Most of the mass of a sliding balance poise is in a block under its hook. The hook's flat foot is 43 mm long and has two M3 threads, 7.5 mm deep, at x = ±15 and y = +5 from its middle on the bar's centre plane. The block must weigh about 200 g with whatever trims it, and its weight should hang under the bar although the hook's web sits at y = 2 to 8. After painting it must be adjustable by about 1.5 g up or down on the assembled balance, from above, through the gap between y = -4.9 and -19.6. The hook's lip bounds the gap at -4.9, with 14.9 mm free between it and the foot's level. A neighbouring poise starts at y = +17, and at the end of travel 37 mm wide weights hang with their axes at x = 41.5, y = ±23. 10,000 a year are needed.

I want dense, cheap metal in a stock section, so the block is sawn from 30 x 25 mm bright free-cutting steel bar, drilled and painted. At y = ±15 it clears the next poise by 2 mm. At 43 mm long it matches the hook's foot and passes the hanging weights by 3 mm.

Solid, it would weigh 43 x 30 x 25 x 0.00785 = 253 g. A blind hole of 17 mm, 19.55 mm deep from below, removes 35 g. It's set 4 mm to the rear, to offset the hook's web and bring the weight under the bar. It needs a flat-bottomed drill: an ordinary point would go 5.1 mm deeper, leave only 0.3 mm of the 5.45 mm roof and take out 3 g too much.

For trimming, an M10 chamber 21 mm deep opens upward at y = -8, in front of the bar. It holds steel shot under an M10 x 8 set screw, and shot can be added or taken out. The chamber's mouth reaches 1.9 mm under the hook's lip, so the set screw is turned out into the 14.9 mm below the lip and then drawn forward into the gap. Its 5 mm key clears the lip by 0.2 mm. The two screw holes are counterbored 6 mm from below to a 5.5 mm floor, so ordinary M3 x 12 screws reach the hook.

The model, in FreeCAD:

```python
"""Large poise block. x and y run from the foot's middle on the bar's centre plane; the foot itself is at z = -4.9."""

from math import radians, tan

import FreeCAD as App
import Part
from FreeCAD import Vector

SCREW_HOLE = 3.4
BAR_T = 4
POISE_GAP = 0.3
POISE_Z0 = -4.9
WEB_T = 5.8
BLOCK = (43, 30, 25)  # block length, width and height
SCREWS = (-15, 15)  # screws in x
BLOCK_FLOOR = 5.5
BLOCK_BORE = 6
HOLLOW_D, HOLLOW_DEPTH, HOLLOW_Y = 17, 19.55, 4  # lightens the large block, and brings its weight under the bar
THREAD, PITCH = 10, 1.5
CHAMBER_DEPTH = 21


def tand(angle):
    return tan(radians(angle))


WEB_Y = BAR_T / 2 + POISE_GAP
WEB_SCREW_Y = WEB_Y + WEB_T / 2 - 0.2

l, w, h = BLOCK
underside = POISE_Z0 - h

block = Part.makeBox(l, w, h, Vector(-l / 2, -w / 2, underside))
long_edges = [e for e in block.Edges if abs(e.tangentAt(e.FirstParameter).x) > 0.99]
block = block.makeFillet(0.5, long_edges)

for x in SCREWS:
    screw = Vector(x, WEB_SCREW_Y, underside)
    block = block.cut(Part.makeCylinder(SCREW_HOLE / 2, h, screw))
    block = block.cut(Part.makeCylinder(BLOCK_BORE / 2, h - BLOCK_FLOOR, screw))
block = block.cut(Part.makeCylinder(HOLLOW_D / 2, HOLLOW_DEPTH, Vector(0, HOLLOW_Y, underside)))

# opens upward, in front of the bar
r = (THREAD - PITCH) / 2
tap_depth = CHAMBER_DEPTH - 1.6 * PITCH
mouth = Vector(-14, -8, POISE_Z0)
down = Vector(0, 0, -1)
chamber = [
    Part.makeCylinder(THREAD / 2, tap_depth, mouth, down),
    Part.makeCylinder(r, CHAMBER_DEPTH, mouth, down),
    Part.makeCone(r, 0, r / tand(59), mouth + down * CHAMBER_DEPTH, down),
]

result = block.cut(chamber)
Part.show(result)
```
